- One sheet of one tooth in a twelve-tooth stator; each tooth is wound alone, then the ring is closed. 912 a motor, 18.2 million a year.
- Datum: motor axis, X along the tooth. Each tooth has 30 degrees.
- Inside: bore 31, round a rotor of 30.2 that sends about 0.85 T on average into a tooth's share of the bore.
- Outside: an aluminium housing of 56 bore, shrunk on with 0.08.
- Coil: 62 turns of wire, 0.566 over its enamel, in 0.2 film. Bobbins and film will follow this tooth.
- Field: 200 Hz at rated speed, 333 Hz at most.
- Neighbouring teeth must locate each other, and the sheets of a tooth are joined by one laser seam that mustn't stand proud.

Iron and copper share 30 degrees. A tooth collects 8.1 mm of bore at 0.85 T; at 4.6 wide it carries 8.1 x 0.85/4.6 = 1.5 T, just below where this steel saturates. The slot, 8.1 long, then leaves about 21 mm² for the coil after film and gaps, and 62 turns take 62 x 0.566² = 20.

The back of the ring carries half a pole's flux. With eight poles, neighbouring teeth are 120 electrical degrees apart, and that half is 1/√3, or 0.58, of a tooth's flux. The back is thinnest at the joints, about 2.5, which means 8.1 x 0.85 x 0.58/2.5 = 1.6 T. That is slightly into saturation, but a millimetre to either side of a joint the back is thick enough for 1.5 T again, so it costs the magnets little.

Coated strip of 0.5 is blanked on a fast press, the only sensible way at 18 million a year. The shoe spreads to leave about 2 between neighbours at the bore and is still 0.7 thick at its tip, so it can be punched. A round tongue of 0.55 radius on one side fits a groove in the next tooth. The seam lies in a notch of 0.7 radius, below the 56.08 outside.

The part in CadQuery (millimetres):

```python
"""Stator lamination."""

from math import cos, radians, sin, tan
import cadquery as cq

FRAME = 62
HALF = FRAME / 2
BORE_D = 56
TEETH = 12
SHEET_T = 0.5
TOOTH_PITCH = 360 / TEETH
STATOR_SHRINK, STATOR_BORE_D = 0.08, 31
STATOR_D = BORE_D + STATOR_SHRINK
TOOTH_W, SHOE_X, SHOE_TIP_X, SLOT_OPENING, YOKE_X = 4.6, 16.6, 15.9, 2.4, 24.7
TONGUE_AT, TONGUE_R, SEAM_R = 26.8, 0.55, 0.7


def polar(radius, angle):
    return radius * cos(radians(angle)), radius * sin(radians(angle))


def slope(length, angle):
    return length * tan(radians(angle))


def tooth_sector(gap):
    """One tooth's share of the ring, less a gap on each side."""
    tip = gap / sin(radians(TOOTH_PITCH / 2))
    side = slope(FRAME - tip, TOOTH_PITCH / 2)
    return cq.Workplane("XY").polyline([(tip, 0), (FRAME, -side), (FRAME, side)]).close().extrude(SHEET_T)


SHOE_TIP_Y = slope(SHOE_TIP_X, TOOTH_PITCH / 2) - SLOT_OPENING / 2
slot = [(0, SHOE_TIP_Y), (SHOE_TIP_X, SHOE_TIP_Y), (SHOE_X, TOOTH_W / 2), (YOKE_X, TOOTH_W / 2), (YOKE_X, HALF), (0, HALF)]

half = TOOTH_PITCH / 2
slots = (
    cq.Workplane("XY")
    .polyline(slot).close()
    .polyline([(x, -y) for x, y in reversed(slot)]).close()
    .extrude(SHEET_T)
)
tongue = cq.Workplane("XY").moveTo(*polar(TONGUE_AT, half)).circle(TONGUE_R).extrude(SHEET_T)
groove = cq.Workplane("XY").moveTo(*polar(TONGUE_AT, -half)).circle(TONGUE_R).extrude(SHEET_T)
seam = cq.Workplane("XY").moveTo(STATOR_D / 2, 0).circle(SEAM_R).extrude(SHEET_T)

lamination = (
    cq.Workplane("XY")
    .circle(STATOR_D / 2)
    .circle(STATOR_BORE_D / 2)
    .extrude(SHEET_T)
    .intersect(tooth_sector(0))
    .cut(slots)
    .union(tongue)
    .cut(groove)
    .cut(seam)  # the stack's laser seam lies in this notch
)

result = lamination
```
